- Standing shaft at the cable end of a conveyor drum: holds the drum in its bracket and lets the motor cable in.
- Datum: outer end face, s = 0, inward positive.
- Bracket: 20 mm slot, s = 0 to 25, opening 31 mm the other way.
- Seal cap, turning: bore 33.5 mm, s = 33.5 to 40.
- Seal sleeve: bore 33 mm, 20 mm long, pressed on from outside, inner end at s = 61.7.
- Bearing 6207 (35 bore, 17 wide), s = 62.5 to 79.5; it must float 0.8 mm each way.
- Motor shield: 28 mm bore, s = 123.5 to 170.5, keyway 8 mm wide. The bracket flats lie 75° from the key.
- Cable 9 mm, sealed by an M16x1.5 gland. Its cores leave between bearing and shield.
- Load: 2,850 N at the bearing; up to 104 Nm if this bracket takes up its play first.
- 3,000 a year, hosed daily.

From bracket centre to bearing centre is 58.5 mm, so the shaft bends with 2,850 x 58.5 = 167 Nm. The smallest diameter under that moment is the 27.6 mm grinding relief at the shield: 81 MPa, or at most 93 MPa at the keyway behind it, with 25 MPa of shear if this end takes the torque. That is modest for C45. The shaft is turned, milled, ground on its seats and nickel-plated. The seat sizes below hold with the nickel on: a layer of 0.01 mm adds 0.02 mm to the diameter, twice the bearing's play, so the seats are first ground that much smaller.

The bearing seat is 34.99 mm, so the inner ring slides. It floats between the 42 mm body and the sleeve, which stops on its own shoulder. The sleeve seat is 33.04 mm, for a tight and oil-proof grip.

A 12 mm bore runs 100 mm in from the end and meets a slot 14 mm wide and 30 mm long in the thick body. The cores leave there, and the shield seat stays solid.

The gland thread leaves 2 mm of wall under each flat, the thinnest place. A dimple in the end face shows which side goes up.

The model, in OpenSCAD:

```openscad
// Cable shaft. z = 0 is its inner end, in the motor shield, and z points outward: s = 170.5 - z.
// SHIELD_AT, CABLE_SLOT_AT, STEPS and GROOVES count from the drum's far end face, which lies at s = 538.5;
// MAIN_AT counts inward from the near one, at s = 38.5.

$fn = 96;
eps = 0.01;

EDGE = 0.3;  // broken edges
DRILL_POINT = 140;

MAIN_BEARING_BORE = 35;
MAIN_BEARING_WIDTH = 17;
KEY_WIDTH = 8;
KEY_HEIGHT = 7;
KEY_LENGTH = 40;
KEY_IN_SHAFT = 4;
BEARING_FIT = 0.01;
HUB_FIT = 0.04;
SLEEVE_FIT = 0.04;  // this grip alone holds the seal sleeves and keeps oil from passing under them
RELIEF_W = 2;  // grinding reliefs: width, and how much under the seat
RELIEF = 0.4;
ROLLER_L = 500;
MAIN_AT = 24;  // the cable-end bearing floats by the end play each way
END_PLAY = 0.8;
MAIN_END = MAIN_AT + MAIN_BEARING_WIDTH;
SLEEVE_BORE = 33;  // the seals go on after it, over its lead-in
SLEEVE_WIDTH = 20;
SHIELD_AT = 359;
SHIELD_NOSE_H = 56;
END_SHAFT_D = 30;  // for the usual brackets with a 20 mm slot
FLATS = 20;
FLAT_L = 25;
STAND_OFF = 13.5;
COLLAR_D = 32.8;
BODY_D = 42;
FLATS_TURN = 75;  // from the keyway
CABLE_SLOT_TURN = 225;
MARK_R = 12;  // a dimple in the outer end: with it upward, the drum's gears lie deepest in the oil
MARK_D = 3;
MARK_DEPTH = 0.5;
SPINE_SEAT_D = 28;
SPINE_SEAT_WIDTH = 47;
SHAFT_END = ROLLER_L + STAND_OFF + FLAT_L;
SHIELD_END = SHIELD_AT + SHIELD_NOSE_H;
FLOAT_FROM = ROLLER_L - MAIN_END - END_PLAY;
FLOAT_TO = ROLLER_L - MAIN_AT + END_PLAY;
CABLE_KEY_AT = SHIELD_END - SPINE_SEAT_WIDTH / 2;
CABLE_BORE = 12;
CABLE_BORE_L = 100;
CABLE_SLOT_AT = 438;
CABLE_SLOT_L = 30;
CABLE_SLOT_FLOOR = 1;
GLAND_D = 16;  // EN 60423 M16x1.5
GLAND_PITCH = 1.5;
GLAND_TAP = 21;
GLAND_DEPTH = 29;
GLAND_SEAL_D = GLAND_D - GLAND_PITCH;
MAIN_SEAT = MAIN_BEARING_BORE - BEARING_FIT;  // the standing inner rings slide on
HUB_SEAT = SPINE_SEAT_D + HUB_FIT;
SLEEVE_SEAT = SLEEVE_BORE + SLEEVE_FIT;

// its sleeve stops on a shoulder, short of the bearing
SHAFT_AT = SHIELD_END - SPINE_SEAT_WIDTH;
SHAFT_CHAMFER = 1;
STEPS = [  // [diameter, where it ends]
    [HUB_SEAT, SHIELD_END],
    [BODY_D, FLOAT_FROM],
    [MAIN_SEAT, FLOAT_TO],
    [SLEEVE_SEAT, FLOAT_TO + SLEEVE_WIDTH],
    [COLLAR_D, ROLLER_L + STAND_OFF],
    [END_SHAFT_D, SHAFT_END]
];
GROOVES = [  // [diameter, where it starts, width]
    [SPINE_SEAT_D - RELIEF, SHIELD_END - RELIEF_W, RELIEF_W],
    [MAIN_BEARING_BORE - RELIEF, FLOAT_FROM, RELIEF_W],
    [SLEEVE_BORE - RELIEF, FLOAT_TO, RELIEF_W]
];

end = SHAFT_END - SHAFT_AT;

// [diameter, z] where one step meets the next; low steps are lead-in cones, high ones have a broken edge
function shoulder(d, z, after) =
    let (rise = (after - d) / 2)
    abs(rise) < 3 * EDGE ? [[d, z - max(rise, 0)], [after, z - min(rise, 0)]]
    : rise > 0 ? [[d, z], [after - 2 * EDGE, z], [after, z + EDGE]]
    : [[d, z - EDGE], [d - 2 * EDGE, z], [after, z]];

// [diameter, z] from end to end
function outline(steps, at, chamfer) =
    let (first = steps[0][0], last = steps[len(steps) - 1])
    [
        [first - 2 * chamfer, at],
        [first, at + chamfer],
        for (i = [0 : len(steps) - 2])
            each shoulder(steps[i][0], steps[i][1], steps[i + 1][0]),
        [last[0], last[1] - chamfer],
        [last[0] - 2 * chamfer, last[1]]
    ];

function point_length(d, angle = DRILL_POINT) = d / 2 / tan(angle / 2);

module turned() {
    points = [for (p = outline(STEPS, SHAFT_AT, SHAFT_CHAMFER)) [p[0] / 2, p[1] - SHAFT_AT]];
    rotate_extrude()
        difference() {
            polygon(concat([[0, 0]], points, [[0, end]]));
            for (g = GROOVES)
                translate([g[0] / 2, g[1] - SHAFT_AT])
                    square([g[0] / 2, g[2]]);
        }
}

// A slot along z, milled outward along x from its floor.
module slot(length, width, height) {
    rotate([0, 90, 0])
        linear_extrude(height)
            hull()
                for (side = [-1, 1])
                    translate([side * (length - width) / 2, 0])
                        circle(d = width);
}

// A hole down from z = 0, with the drill's point below its depth.
module drilled(d, depth) {
    rotate_extrude()
        polygon([[0, -depth - point_length(d)], [d / 2, -depth], [d / 2, eps], [0, eps]]);
}

// What is milled off a shaft end for its bracket.
module flats(z) {
    for (turn = [0, 180])
        rotate([0, 0, FLATS_TURN + turn])
            translate([FLATS / 2, -END_SHAFT_D / 2, z])
                cube([FLATS, END_SHAFT_D, FLAT_L + eps]);
}

module up_mark(z) {
    rotate([0, 0, FLATS_TURN - 90])
        translate([MARK_R, 0, z])
            drilled(MARK_D, MARK_DEPTH);
}

difference() {
    turned();

    flats(end - FLAT_L);
    up_mark(end);

    // keyway
    translate([SPINE_SEAT_D / 2 - KEY_IN_SHAFT, 0, CABLE_KEY_AT - SHAFT_AT])
        slot(KEY_LENGTH, KEY_WIDTH, KEY_HEIGHT);

    // gland thread, its seal and the cable bore
    for (hole = [[GLAND_D, GLAND_TAP], [GLAND_SEAL_D, GLAND_DEPTH]])
        translate([0, 0, end - hole[1]])
            cylinder(d = hole[0], h = hole[1] + eps);
    translate([0, 0, end])
        drilled(CABLE_BORE, CABLE_BORE_L);

    // cable slot
    rotate([0, 0, CABLE_SLOT_TURN])
        translate([CABLE_SLOT_FLOOR, 0, CABLE_SLOT_AT - SHAFT_AT])
            slot(CABLE_SLOT_L, CABLE_BORE + 2, BODY_D);
}
```
